A valve actuator's hand shaft leaves its die-cast aluminium housing through this part, which guides it, takes its thrust and seals it; 3,000 a year.

Measure from the housing's outer face, outwards positive. The housing is counterbored 32.5 mm, 3 mm deep, its outer 1.2 mm flared at 20° to 33.4 mm to ease an O-ring in, then threaded M32 x 1.5 down to -17 mm. The shaft is 13.96 mm thick up to 57.8 mm, with an 18 mm shoulder at -15.7 mm when centred in its float. A thrust washer 14 x 26 x 1.5 mm goes on that shoulder, and 0.2 mm must remain beyond it. Stop short of the handwheel's cross pin at 71 mm.

Use a 14 x 16 x 15 mm bush and O-rings of 13.5 x 2 mm on the shaft and 29.2 x 1.8 mm at the housing. The shaft pushes outwards with 2.2 kN. The handwheel's rim may see 200 N. Expect damp and brief flooding.

Bearing, thrust face and seals share one axis, so it is turned from bar and painted black. 6061-T6 matches the aluminium housing, so the damp thread joins no unlike metals.

- **Thrust.** The 38 mm shoulder seats on the housing, and the inner end lies 14 mm behind it. That length sets the shaft's float. About 10 mm of full thread carries 2.2 kN / (π × 30 × 10 / 2) = 5 N/mm².
- **Guidance.** The body reaches out to 60.5 mm, which puts the bush's middle about 30 mm from the cross pin. The bush enters from inside through a 16.5 mm bore and is pressed into 16 mm.
- **Seals.** The shaft's O-ring sits in a 17.2 mm groove outside the bush and never passes through it. It is squeezed 19 %. A 29.6 mm neck behind the shoulder squeezes the housing's ring equally.
- **Tightening.** Two flats, 34 mm across and 12 mm long, take a spanner.

The part in OpenSCAD (millimetres):

```openscad
// Sleeve, along z: the housing's outer face is at z = 100 (JOINT_X), and outwards is +z.

$fn = 96;
eps = 0.01;

JOINT_X = 100;
SLEEVE_X0 = 86;
SLEEVE_X1 = 160.5;
SLEEVE = [[32, JOINT_X - 3], [29.6, JOINT_X], [38, 148.5], [27, SLEEVE_X1]];  // diameter and end of each land; M32 x 1.5
SLEEVE_FLATS = [34, 12];  // across and long, for a spanner
HAND_BUSH_D = 16;
HAND_GROOVE = [152, 154.7];
HAND_GROOVE_D = 17.2;  // the shaft's O-ring lies in the sleeve, so that it never passes through the bush
SLEEVE_BUSH_X = 133;
SLEEVE_BUSH_L = 15;
SLEEVE_BORES = [
    [14.2, SLEEVE_X1 - SLEEVE_X0 + 2],
    [HAND_BUSH_D, SLEEVE_BUSH_X + SLEEVE_BUSH_L + 1 - SLEEVE_X0],
    [HAND_BUSH_D + 0.5, SLEEVE_BUSH_X - 1 - SLEEVE_X0]
];  // diameter and depth: for the shaft, the bush and its way in

// [radius, height] points of a shaft with chamfered ends, from lands of [diameter, end].
function steps(start, lands, edge = 0.5) =
    let (n = len(lands) - 1, r0 = lands[0][0] / 2, r1 = lands[n][0] / 2, z1 = lands[n][1])
    concat(
        [[0, start], [r0 - edge, start], [r0, start + edge], [r0, lands[0][1]]],
        [for (i = [1:n - 1], z = [lands[i - 1][1], lands[i][1]]) [lands[i][0] / 2, z]],
        [[r1, lands[n - 1][1]], [r1, z1 - edge], [r1 - edge, z1], [0, z1]]
    );

// Revolves [radius, height] points about the z axis.
module turn(profile) {
    rotate_extrude() polygon(profile);
}

module block(x, y, z) {
    translate([x[0], y[0], z[0]])
        cube([x[1] - x[0], y[1] - y[0], z[1] - z[0]]);
}

module sleeve() {
    across = SLEEVE_FLATS[0];
    length = SLEEVE_FLATS[1];

    difference() {
        turn(steps(SLEEVE_X0, SLEEVE, edge = 1));

        for (bore = SLEEVE_BORES) {
            r = bore[0] / 2;
            end = SLEEVE_X0 + bore[1];
            turn([[0, SLEEVE_X0 - eps], [r, SLEEVE_X0 - eps], [r, end], [0, end + r * tan(20)]]);
        }

        translate([0, 0, HAND_GROOVE[0]])
            cylinder(d = HAND_GROOVE_D, h = HAND_GROOVE[1] - HAND_GROOVE[0]);

        for (x = [across / 2, -across / 2 - 5])
            block([x, x + 5], [-15, 15], [JOINT_X - eps, JOINT_X + length]);
    }
}

sleeve();
```
